- Short upright between the main frame of a benchtop instrument and its raised top; four carry the roof, panels and lights.
- Datum: the post's axis, at the top of the frame's bar.
- Below: a flat bar 12 mm thick, with an M8 screw from underneath on the axis. The bar's inner edge lies 17 mm from the axis.
- Above: a bar 20 mm wide and 30 high, whose underside lies 178 mm over the datum, with an M6 screw from above on the axis.
- Load: a quarter of about 20 kg, and at worst 100 N sideways from a hand at the top.
- Indoors, hidden behind panels.
- 600 a year.

A sideways push is what matters here; 50 N of weight is nothing for a metal post. At the foot, 100 N × 178 mm = 17.8 N·m tries to tip the post over the bar's edge. With 17 mm of lever the M8 screw takes about 1 kN, which is easy for it and for 13 mm of thread in aluminium.

That is why the section is broad, 40 mm square. On a 20 mm post the lever would shrink to 10 mm and the screw's load would rise to 1.8 kN.

I saw it from a 6063 extrusion. The section has 6 mm walls and four hollows round a solid core, which reaches 8 mm out from the axis. The core takes both end threads directly, M8 below and M6 above, each 18 mm deep, so there are no inserts or welded plates.

Sawing to 178 mm, then drilling and tapping two holes in a jig, is all the work.

The model, in build123d:

```python
"""Crown post."""

import math
from build123d import *

UP = (0, 0, 1)
DOWN = (0, 0, -1)
RIGHT = (1, 0, 0)
REAR = (0, 1, 0)
PITCH = {2: 0.4, 2.5: 0.45, 3: 0.5, 4: 0.7, 5: 0.8, 6: 1, 8: 1.25, 10: 1.5}  # ISO 261 coarse threads
DRILL_POINT = 0.3  # height of a 118 degree point, in diameters


def facing(point, way):
    """The place at point whose z axis looks along way."""
    return Location(Plane(point, z_dir=way))


def lathe(profile):
    """A solid of revolution about z through the points (r, z)."""
    return Solid.revolve(Face(Wire.make_polygon([(r, 0, z) for r, z in profile])), 360, Axis.Z)


def bore(points, way, d, depth, pitch=0, blind=False, sink=0, reamed=False):
    """Holes at points on a face that looks along way; with a pitch they are tapped. A blind thread has its tap drill's hole and point under it."""
    profile = [(0, 0), *([(sink / 2, 0), (d / 2, (d - sink) / 2)] if sink else [(d / 2, 0)]), (d / 2, -depth)]
    if blind and pitch:
        d, depth = d - pitch, depth + 3 * pitch
        profile += [(d / 2, profile[-1][1]), (d / 2, -depth)]
    tool = lathe([*profile, (0, -depth - blind * DRILL_POINT * d)])
    add([tool.moved(facing(p, way)) for p in points], mode=Mode.SUBTRACT)


def tap(m, points, way, depth, blind=False, pitch=None):
    bore(points, way, m, depth, pitch or PITCH[m], blind)


def both(a, about=0):
    return (about - a, about + a)


def outline(*corners):
    """A flat face through the corners (u, v) or (u, v, radius)."""
    face = Face(Wire.make_polygon([(*c[:2], 0) for c in corners]))
    face = face if face.normal_at().Z > 0 else -face
    for c in corners:
        if len(c) > 2 and c[2]:
            face = face.fillet_2d(c[2], [min(face.vertices(), key=lambda v: math.dist((v.X, v.Y), c[:2]))])
    return face if face.normal_at().Z > 0 else -face


def oblong(u0, u1, v0, v1, r=0):
    return outline((u0, v0, r), (u1, v0, r), (u1, v1, r), (u0, v1, r))


def prism(faces, axis, start, end, mode=Mode.ADD):
    """Extrudes flat faces along an axis: they lie in x, y for "Z", in x, z for "Y" and in y, z for "X"."""
    plane, way = {"X": (Plane.YZ, RIGHT), "Y": (Plane.XZ, REAR), "Z": (Plane.XY, UP)}[axis]
    faces = faces if isinstance(faces, list) else [faces]
    add([Solid.extrude(Pos(Vector(way) * start) * (plane * f), Vector(way) * (end - start)) for f in faces], mode=mode)


CROWN_Z = 900
CROWN_TOP = 1109.5
CROWN_T = 1.5
POST = 40
POST_WALL = 6
BAR_H = 30
BAR_TOP = CROWN_TOP - CROWN_T
BAR_Z = BAR_TOP - BAR_H


def post_section():
    inner = POST / 2 - POST_WALL
    voids = [outline((8, -6, 1), (inner, 2 - inner, 1), (inner, inner - 2, 1), (8, 6, 1)).rotate(Axis.Z, a) for a in (0, 90, 180, 270)]
    return (oblong(*both(POST / 2), *both(POST / 2), 2) - voids).face()


with BuildPart() as post:
    prism(post_section(), "Z", 0, BAR_Z - CROWN_Z)
    tap(8, [(0, 0, 0)], DOWN, 18, blind=True)
    tap(6, [(0, 0, BAR_Z - CROWN_Z)], UP, 18, blind=True)

result = post.part
```
